- Lower half of a folding camera's strut, in plain view and touched by fingers.
- Datum: foot pivot, camera open; sideways sizes from the camera's middle plane.
- Foot pin 3.0 mm, its head starting at 33.3 mm. Knee pin 3.6 mm, 20.5 back and 20.0 up.
- An arm lies inboard, outer face at 32.0 mm, and must move as one with this part. It has a 1.3 mm hole 4.0 back and 4.0 up.
- The arm's stop end, 3 mm in radius about a point 4.8 forward and 6.2 up, should be hidden from outside.
- Room: outboard to 33.3 mm under a 7 mm washer round the knee pin, and to 34.0 mm beyond the washer; inboard to 30.4 mm beyond the arm's edge; no lower than 3.7 mm below the pivot.
- Load: 21 N along the line of the pins.
- Needed: 20,000 a year.

The link is a flat strut that also serves as a cover. Blanked from 1 mm S355 steel, it is embossed, pierced and chromed for wear and looks.

The knee end is 8 mm wide round a 3.7 mm hole. That leaves 4.3 mm² of steel, so 21 N gives about 5 MPa; handling sets the size, not strength. The foot hole is 3.1 mm. Both pivots have 0.1 mm of play to turn freely.

The sheet lies from 32.25 mm outward. A panel sunk 0.25 mm brings its back to 32.0 mm, to lie flat against the arm, where a 1.3 mm hole takes a rivet. The border stays raised round it.

Near the foot the sheet widens, reaching 17.7 mm forward and 10.5 mm up, and covers the arm's stop end. Its forward and upper edge is pressed up to 1.0 mm inward, beyond the arm's outline.

The outline of that pressing turns up beside the strut, about 2.5 mm clear of its upper edge. Run on into the strut, to a corner 12 mm back and 14 mm up, it would dent that edge about 0.5 mm into the arm, and the link couldn't lie flat.

The model, in FreeCAD:

```python
"""Near lower link.

The origin is the foot pivot, on the back of the sheet, 32.25 mm from the camera's middle plane.
X points back, Y up and Z outward. FOOT, KNEE and ARM_RIVET count from another point in the camera; only their differences matter.
"""

from math import atan2, cos, degrees, radians, sin, tan

import FreeCAD as App
import Part
from FreeCAD import Vector


def polar(radius, angle, centre=(0, 0)):
    return centre[0] + radius * cos(radians(angle)), centre[1] + radius * sin(radians(angle))


def seen_from(origin, point):
    return point[0] - origin[0], point[1] - origin[1]


def heading(origin, point):
    return degrees(atan2(point[1] - origin[1], point[0] - origin[0]))


PLAY = 0.1
LENGTH = 121
FOOT = (-52.5, -28)
KNEE = (-32, -8)
ARM_RIVET = (-48.5, -24)
LINK_W = 8
LINK_T = 1
EMBOSS = 0.25
HEAD_D = 6
PIVOT_D = 3
KNEE_D = 3.6
RIVET_D = 1.2


def outline(*corners):
    """A face from corners (x, y), or (x, y, radius) where they are rounded."""
    points = [Vector(c[0], c[1], 0) for c in corners]
    turns = []
    for i, corner in enumerate(corners):
        point = points[i]
        if len(corner) == 2:
            turns.append((point,))
            continue
        radius = corner[2]
        back = (points[i - 1] - point).normalize()
        ahead = (points[(i + 1) % len(points)] - point).normalize()
        half = back.getAngle(ahead) / 2
        reach = radius / tan(half)
        middle = point + (back + ahead).normalize() * (radius / sin(half) - radius)
        turns.append((point + back * reach, middle, point + ahead * reach))

    edges = []
    for i, turn in enumerate(turns):
        edges.append(Part.LineSegment(turns[i - 1][-1], turn[0]).toShape())
        if len(turn) == 3:
            edges.append(Part.Arc(*turn).toShape())
    return Part.Face(Part.Wire(edges))


def disc(diameter, centre=(0, 0)):
    return Part.Face(Part.Wire(Part.makeCircle(diameter / 2, Vector(*centre, 0))))


def cylinder(diameter, start, end, centre=(0, 0)):
    return Part.makeCylinder(diameter / 2, end - start, Vector(*centre, start))


def bore(body, diameter, start, end, centre=(0, 0)):
    return body.cut(cylinder(diameter, start, end, centre))


def pressing(rim, top, depth, slope):
    """The sloped body between a rim and its smaller floor, depth below it."""
    floor = rim.makeOffset2D(-depth / tan(radians(slope)), 2).Wires[0]
    return Part.makeLoft(
        [rim.translated(Vector(0, 0, top)), floor.translated(Vector(0, 0, top - depth))],
        True,
        True,
    )


def embossed(panels):
    """A sheet with panels (face, depth, slope) pressed into it."""
    sheet = Part.makeBox(LENGTH, LENGTH, LINK_T, Vector(-LENGTH / 2, -LENGTH / 2, 0))
    for face, depth, slope in panels:
        rim = face.Faces[0].OuterWire
        sheet = sheet.fuse(pressing(rim.makeOffset2D(0.3).Wires[0], 0, depth, slope))
        sheet = sheet.cut(pressing(rim, LINK_T, depth, slope))
    return sheet


def lower_link_shapes():
    knee, way = seen_from(FOOT, KNEE), heading(FOOT, KNEE)
    edge = lambda across, z: (z / tan(radians(way)) - across / sin(radians(way)), z)
    low, high = -2 * LINK_T, 2 * LINK_T
    blank = (
        outline((-18.7, -2.2, 0.8), (*edge(-LINK_W / 2, -2.2), 2), polar(LINK_W / 2, way - 90, knee), polar(LINK_W / 2, way + 90, knee), (*edge(LINK_W / 2, 10.5), 1), (-7.5, 10.5, 5))
        .translated(Vector(0, 0, low))
        .extrude(Vector(0, 0, high - low))
        .fuse(cylinder(LINK_W, low, high, knee))
        .fuse(cylinder(HEAD_D, low, high))
        .removeSplitter()
    )
    panel = (
        outline((-13.6, 0, 0.5), edge(-2.6, 0), polar(2.6, way - 90, knee), polar(2.6, way + 90, knee), (*edge(2.6, 8.3), 1), (-6.3, 8.3, 1))
        .cut(disc(10.6, knee))
        .cut(disc(8.4))
    )
    toe = outline((-20.5, -6.5), (-6.8, 9, 3.5), (0, 9.4, 5), (20, 30), (-30, 30), (-30, -6.5))  # its edge is turned inward, clear of the strut
    return blank, [(panel, EMBOSS, 45), (toe, 1.1, 30)]


blank, panels = lower_link_shapes()
link = embossed(panels).common(blank)
link = bore(link, PIVOT_D + PLAY, -1, 2)
link = bore(link, KNEE_D + PLAY, -1, 2, seen_from(FOOT, KNEE))
link = bore(link, RIVET_D + PLAY, -1, 2, seen_from(FOOT, ARM_RIVET))

result = link.removeSplitter()
Part.show(result)
```
